An overload magnet for one pole of a breaker: the pole's copper conductor is its only turn, and this part is the fixed half of its magnetic circuit. It carries 1200 A at 60 Hz all day and must lift an armature at 1.6 times that.

Datum: the conductor's top face, at the axis of an M6 thread in its middle. The conductor is 55 wide and 12 deep. Along it, other copper begins 17.5 in front and 18 behind. The armature below is 88 wide and 23 deep; its top rests at -34 and must be stopped after rising 10. A brass hanger lies against your rear face, 12 behind the axis, on two M4 bolts at ±36.5, -18.

Three per breaker make 1,800 a year.

Alternating flux would heat solid iron, so I build the yoke from laminations of 0.5 mm electrical steel, stacked to 24. That puts the rear face at 12 for the hanger and leaves 5.5 to the copper in front.

It is an inverted U astride the conductor, 88 wide like the armature. Legs and bridge are 15 wide, and the opening of 58 leaves 1.5 beside the copper. The legs end at -24, which stops the armature after its 10.

At 1920 A across two gaps of 10 the field is about 0.12 T. Over two poles of 15 x 24 that gives some 4 N before fringing, so the armature can be held only by its weight and a light spring.

One M6 clearance hole runs down through the bridge, drilled after stacking, and two M4 clearance holes cross the legs for the hanger. The M6 hole cuts a dozen of the 48 sheets in two, and until the hanger's bolts are in, nothing else would hold them. So I bond the stack with heat-cured epoxy, under pressure, before it is drilled. It is then blackened cold, by wiping, as a hot bath would creep between the sheets.

The model, in CadQuery:

```python
"""Trip yoke. x runs across the conductor, y up and z to the front; the datum, on the conductor's top face, is at (0, 243, 0)."""

import cadquery as cq

BOTH = (-1, 1)
CLEAR = {3: 3.4, 4: 4.5, 5: 5.5, 6: 6.6, 8: 9, 10: 11, 12: 13.5}
LOWER_STUD = 237
STUD_T = 12
YOKE_T = 24
YOKE_HALF = 44
YOKE_LEG = 15
YOKE_FOOT = 219
HANGER_BOLTS = [(s * 36.5, 225) for s in BOTH]


def yoke_stack():
    inside, top = YOKE_HALF - YOKE_LEG, LOWER_STUD + STUD_T / 2
    return (
        cq.Workplane("XY")
        .polyline([(-YOKE_HALF, YOKE_FOOT), (-inside, YOKE_FOOT), (-inside, top), (inside, top), (inside, YOKE_FOOT), (YOKE_HALF, YOKE_FOOT),
                   (YOKE_HALF, top + YOKE_LEG), (-YOKE_HALF, top + YOKE_LEG)])
        .close()
        .extrude(YOKE_T / 2, both=True)
        .edges("|Z and >Y")
        .fillet(6)
        .faces(">Z")
        .workplane(origin=(0, 0, 0))
        .pushPoints(HANGER_BOLTS)
        .hole(CLEAR[4])
    )


result = yoke_stack().faces(">Y").workplane(origin=(0, 0, 0)).hole(CLEAR[6])
```
